The moving half of an antenna's tilt hinge carries the whip's radiator and cover. Heights are along the whip from the pivot. Below is a springy tongue, 5.4 mm wide and 5.2 mm deep, with 0.2 mm detent grooves in both sides outside 1.6 mm radius; it rises from a 9.3 mm round shoulder at -5.7 mm. Two rivets, with 1.5 mm shanks and heads 2.0 x 0.9 mm, enter from the sides, their heads seating 3.65 mm from the axis. A 1 mm lead comes up the middle, and folding the hinge by 90 degrees frees 2.5 mm of it. The cover has a 7.5 mm socket 6 mm deep, glued on with its 9.5 mm mouth at 15.4 mm. The radiator coil, 3.6 mm inside, must be gripped above that socket and is soldered there. A 5 N knock acts at 83.7 mm. Yearly need is 5,000.

Soldering beside this piece rules out acetal, which melts near 170 °C. Glass-filled PBT holds to about 220 °C, takes glue, and keeps the cheeks stiff while the tongue does the springing. It is moulded, with a slide at each end.

The tube is 9.3 mm across, flush with the shoulder. Its pocket leaves 0.05 mm beside each tongue face and is open in front, so the whip folds one way; its closed back and its end are the stops. A ridge in each cheek fits the grooves. Uncut, the front toes would swing at 6.2 mm radius and hit the shoulder at 5.7 mm. They are cut back to 2.2 mm from the axis, which brings them inside 5.5 mm.

A chamber 4.6 mm wide and 14.8 mm long takes the freed lead, and a funnel guides the lead into a 1.3 mm hole. On top are a 7.4 mm tapered spigot for the cover and a 3.69 mm post, 0.09 mm larger than the coil. The rivet heads sit in 1.0 mm deep seats.

The part in CadQuery (millimetres):

```python
"""Upper knuckle."""

from math import radians, tan
import cadquery as cq

DRAFT = 0.6  # on the moulded walls
SLOPE = tan(radians(DRAFT))
LEAD_IN = 0.3
KNUCKLE_D = 9.3
TONGUE_W = 5.4
TONGUE_R = 2.6
CHEEK_PLAY = 0.05
HINGE_PLAY = 0.1
DETENT, RIDGE_CREST, RIDGE_FLANK, RIDGE_FROM = 0.2, 0.2, 40, 1.6
FORK_L, UPPER_L, FORK_TOE, TOE_R, FORK_CUT = 5, 15.4, 2.2, 0.6, 20
SPIGOT_D, SPIGOT_L, CHAMBER_D, CHAMBER_TOP, FUNNEL_L, LEAD_HOLE = 7.4, 6, 4.6, 17.5, 2.5, 1.3
RIVET_HEAD_D, RIVET_SUNK = 2, 0.1
RIVET_HEAD_H = 0.9
RIVET_HOLE = 1.6
POST_D, POST_L = 3.69, 3
POCKET_Z, SPIGOT_TOP = TONGUE_R + HINGE_PLAY, UPPER_L + SPIGOT_L


def ridges():
    """The pair of detent ridges, radial from the pivot along +Z."""
    height = DETENT + HINGE_PLAY
    spread = 2 * height * tan(radians(90 - RIDGE_FLANK))
    return (
        cq.Workplane("XZ", origin=(0, DETENT - TONGUE_W / 2, RIDGE_FROM + TONGUE_R / 2))
        .rect(RIDGE_CREST, TONGUE_R)
        .workplane(offset=height)
        .rect(RIDGE_CREST + spread, TONGUE_R + spread)
        .loft(ruled=True)
        .mirror("XZ", union=True)
    )


def fork_room():
    """The pocket for the tongue, open in front, the cut that lets the fork's toes clear the shoulder, and the chamber
    in which the lead coils up the 2.5 of its length that folding frees."""
    depth = POCKET_Z + FORK_L
    width = TONGUE_W + 2 * CHEEK_PLAY
    spread = 2 * depth * SLOPE
    pocket = (
        cq.Workplane("XY", origin=(KNUCKLE_D / 2 - POCKET_Z, 0, POCKET_Z))
        .rect(KNUCKLE_D, width)
        .workplane(offset=-depth)
        .rect(KNUCKLE_D + spread, width + spread)
        .loft(ruled=True)
        .cut(ridges())
    )
    cut = (
        cq.Workplane("XZ")
        .workplane(offset=-KNUCKLE_D / 2)
        .polyline([
            (0, -FORK_L - 1),
            (KNUCKLE_D - POCKET_Z, -FORK_L - 1),
            (KNUCKLE_D - POCKET_Z, POCKET_Z),
            (FORK_TOE + (FORK_L + POCKET_Z) * tan(radians(FORK_CUT)), POCKET_Z),
            (FORK_TOE, -FORK_L),
            (0, -FORK_L),
        ])
        .close()
        .extrude(KNUCKLE_D)
        .edges(cq.selectors.NearestToPointSelector((FORK_TOE, 0, -FORK_L)))
        .fillet(TOE_R)
    )
    chamber = (
        cq.Workplane("XZ")
        .polyline([
            (0, POCKET_Z),
            (CHAMBER_D / 2, POCKET_Z),
            (CHAMBER_D / 2 - (CHAMBER_TOP - POCKET_Z) * SLOPE, CHAMBER_TOP),
            (LEAD_HOLE / 2, CHAMBER_TOP + FUNNEL_L),
            (0, CHAMBER_TOP + FUNNEL_L),
        ])
        .close()
        .revolve()
    )
    return pocket.union(cut).union(chamber)


top = SPIGOT_TOP + POST_L
# Tube, spigot for the cover, and post for the coil
knuckle = (
    cq.Workplane("XZ")
    .polyline([
        (0, -FORK_L),
        (KNUCKLE_D / 2, -FORK_L),
        (KNUCKLE_D / 2, UPPER_L),
        (SPIGOT_D / 2, UPPER_L),
        (SPIGOT_D / 2 - SPIGOT_L * SLOPE, SPIGOT_TOP),
        (POST_D / 2, SPIGOT_TOP),
        (POST_D / 2, top - LEAD_IN),
        (POST_D / 2 - LEAD_IN, top),
        (0, top),
    ])
    .close()
    .revolve()
    .cut(fork_room())
)
knuckle = knuckle.cut(cq.Workplane("XY").circle(LEAD_HOLE / 2).extrude(top))
for side in ("XZ", "ZX"):
    knuckle = (
        knuckle.copyWorkplane(cq.Workplane(side).workplane(offset=KNUCKLE_D / 2))
        .cboreHole(RIVET_HOLE, RIVET_HEAD_D + HINGE_PLAY, RIVET_SUNK + RIVET_HEAD_H)
    )

result = knuckle
```
